The wrist of a welding robot is a short tube with a small motor in it. Its rear end needs a lid against spatter and grinding dust, which a fitter can take off to look at the motor.

Datum: the tube's rear face and axis.
- The tube is 76 across at that face, with a bore of 59, 5 deep.
- Four M3 threads lie on a 66 circle.
- The motor's end, 37 across, is 6 inside the face.
- The wrist swings in a fork. Nothing may stand more than 20 behind the face.

It carries no load, but hot spatter lands on it. 100 a year.

Spatter rules out a plastic lid, and at 100 a year a turned disc needs no tool. I take 6061 bar, which carries the heat of a drop away, and paint its outside. The ring described below is masked and stays bare: it has 0.03 of play a side in its bore, and a coat of paint is thicker than that.

The plate is 4 thick and 76 across, flush with the tube, with its outer edge bevelled. With M3 heads on top it stands 7 behind the face, well within the 20.

A ring on the inside, 58.94 across and 3 deep, enters the 59 bore. It centres the lid, and it makes dust turn a corner before it gets in. The ring is hollow, 54 inside, and ends 3 short of the motor.

Four holes of 3.4 match the threads. The 66 circle leaves room for the screw heads between ring and rim.

The model, in build123d:

```python
"""Back cap."""

import math
from typing import NamedTuple
from build123d import *

FIT = 0.03
GASKET = 2
X = Vector(1, 0, 0)
Y = Vector(0, 1, 0)
PITCH = {3: 0.5, 4: 0.7, 5: 0.8, 6: 1, 8: 1.25, 10: 1.5, 12: 1.75, 16: 2}
TAP_DRILL = {3: 2.5, 4: 3.3, 5: 4.2, 6: 5, 8: 6.8, 10: 8.5, 12: 10.2, 16: 14}
CLEARANCE = {3: 3.4, 4: 4.5, 5: 5.5, 6: 6.6, 8: 9, 10: 11, 12: 13.5, 16: 18}
COUNTERBORE = {3: 6.5, 4: 8, 5: 10, 6: 11, 8: 15, 10: 18, 12: 20, 16: 30}
HARD_WASHERS = {10: (10.5, 20, 2), 12: (13, 24, 2.5)}  # ISO 7089, 300 HV


class Cut(NamedTuple):
    """Round features of one size. kind: drill, sink (flat bottom), tap, ream, bore, seat (H7) or face."""
    kind: str
    spots: list  # the middle of each mouth
    out: Vector  # the way that the mouths look
    d: float
    depth: float
    free: float = 0  # the diameter that is open before
    lead: float = 0  # lead-in chamfer
    pilot: float = 0  # a tapped hole is drilled so much deeper
    fine: float = 0  # the pitch of a fine thread

    @property
    def pitch(self):
        return self.fine or PITCH[self.d]

    @property
    def tap_drill(self):
        return self.d - self.fine if self.fine else TAP_DRILL[self.d]


class Pocket(NamedTuple):
    """A milled outline. kind: pocket, window, or face where the cutter runs off the edges."""
    kind: str
    plane: Plane
    outline: list
    depth: float

    @property
    def out(self):
        return self.plane.z_dir


class Screws(NamedTuple):
    """A set of socket cap screws: their heads bear on spots and look along out; they clamp grip."""
    size: int
    length: int
    spots: list
    out: Vector
    grip: float

    def under(self, depth):
        return [Vector(p) - self.out * depth for p in self.spots]

    def holes(self, sink=0):
        """The clamped piece's holes, with counterbores if sink is given."""
        sunk = [Cut("sink", self.under(-sink), self.out, COUNTERBORE[self.size], sink)] if sink else []
        return sunk + [Cut("drill", self.under(0), self.out, CLEARANCE[self.size], self.grip + 0.5)]

    def washer_seats(self, sink):
        """The clamped piece's holes, counterbored for a hardened washer under each head."""
        _, outside, thick = HARD_WASHERS[self.size]
        return [Cut("sink", self.under(-sink), self.out, outside + 1, sink + thick), Cut("drill", self.under(thick), self.out, CLEARANCE[self.size], self.grip - thick + 0.5)]

    def taps(self, through=0):
        """The other piece's tapped holes: blind, or through a wall of that thickness."""
        pitch = PITCH[self.size]
        depth = through or math.ceil(self.length - self.grip + 2 * pitch)
        return [Cut("tap", self.under(self.grip), self.out, self.size, depth, pilot=0 if through else math.ceil(2.5 * pitch))]

    def over_gasket(self):
        return self._replace(grip=self.grip + GASKET)

    def moved(self, place):
        return self._replace(spots=[point(place, p) for p in self.spots], out=way(place, self.out))


def point(place, p):
    return (place * Pos(Vector(p))).position


def way(place, v):
    return point(place, v) - place.position


def facing(at, out):
    """A place whose z looks along out."""
    return Plane(Vector(at), x_dir=Y if abs(out.X) > 0.9 else (X - out * out.X), z_dir=out).location


def ring(at, out, circle, count, first=None):
    """Evenly spaced spots on a bolt circle; they straddle the axes unless first is given."""
    angles = [(180 / count if first is None else first) + 360 * k / count for k in range(count)]
    return [point(facing(at, out) * Rot(0, 0, a), (circle / 2, 0, 0)) for a in angles]


def tangents(circles, grow=0):
    """Round circles (x, y, r; anticlockwise, r < 0 where it is hollow): each arc's start, middle, end and radius."""
    normals = [math.atan2(y1 - y0, x1 - x0) - math.acos((r0 - r1) / math.hypot(x1 - x0, y1 - y0))
               for (x0, y0, r0), (x1, y1, r1) in zip(circles, circles[1:] + circles[:1])]
    arcs = []
    for (x, y, r), a, b in zip(circles, normals[-1:] + normals, normals):
        sweep = (b - a) % math.tau if r > 0 else -((a - b) % math.tau)
        arcs.append((*[(x + (r + grow) * math.cos(t), y + (r + grow) * math.sin(t)) for t in (a, a + sweep / 2, b)], r + grow))
    return arcs


def band(circles, grow=0):
    """The face inside a band that is laid round circles."""
    arcs = tangents(circles, grow)
    edges = [e for arc, after in zip(arcs, arcs[1:] + arcs[:1]) for e in (Edge.make_three_point_arc(*arc[:3]), Edge.make_line(arc[2], after[0]))]
    return Face(Wire(edges))


def turned(profile, place=Location()):
    """A solid of revolution about z from (radius, z) or (radius, z, corner radius)."""
    face = Face(Wire.make_polygon([(p[0], 0, p[1]) for p in profile]))
    for r, z, corner in (p for p in profile if len(p) == 3):
        face = face.fillet_2d(corner, [face.vertices().sort_by_distance((r, 0, z))[0]])
    return Solid.revolve(face, 360, Axis.Z).moved(place)


def cutters(cuts):
    """The room that machined features take."""
    solids = []
    for c in cuts:
        if isinstance(c, Pocket):
            solids.append(Solid.extrude(c.plane * band(c.outline), c.plane.z_dir * -c.depth))
            continue
        r = c.d / 2
        mouth = [(r + c.lead + 0.2, 0.2), (r, -c.lead)] if c.lead else [(r, 0)]
        floor = [(c.tap_drill / 2, -c.depth), (c.tap_drill / 2, -c.depth - c.pilot)] if c.pilot else []
        tool = turned([(0, mouth[0][1]), *mouth, (r, -c.depth), *floor, (0, -c.depth - c.pilot)])
        solids += [tool.moved(facing(p, c.out)) for p in c.spots]
    return solids


WRIST_BACK = -76
MOTOR_ROOM = 58
BACK_CAP_SCREWS = Screws(3, 10, ring(X * (WRIST_BACK - 4), X, 66, 4), -X, 4)
BACK_CAP_AT = facing(X * WRIST_BACK, -X)
BACK_CAP_PROFILE = [(0, 0), (27, 0), (27, -3), (MOTOR_ROOM / 2, -3), ((MOTOR_ROOM + 1 - 2 * FIT) / 2, -2.5), ((MOTOR_ROOM + 1 - 2 * FIT) / 2, 0), (38, 0), (38, 3), (37, 4), (0, 4)]
BACK_CAP_CUTS = BACK_CAP_SCREWS.moved(BACK_CAP_AT.inverse()).holes()
profile = BACK_CAP_PROFILE
cuts = BACK_CAP_CUTS

with BuildPart() as piece:
    with BuildSketch(Plane.XZ):
        Polygon(*profile, align=None)
    revolve(axis=Axis.Z)
    if cuts:
        add(cutters(cuts), mode=Mode.SUBTRACT)

result = piece.part
```
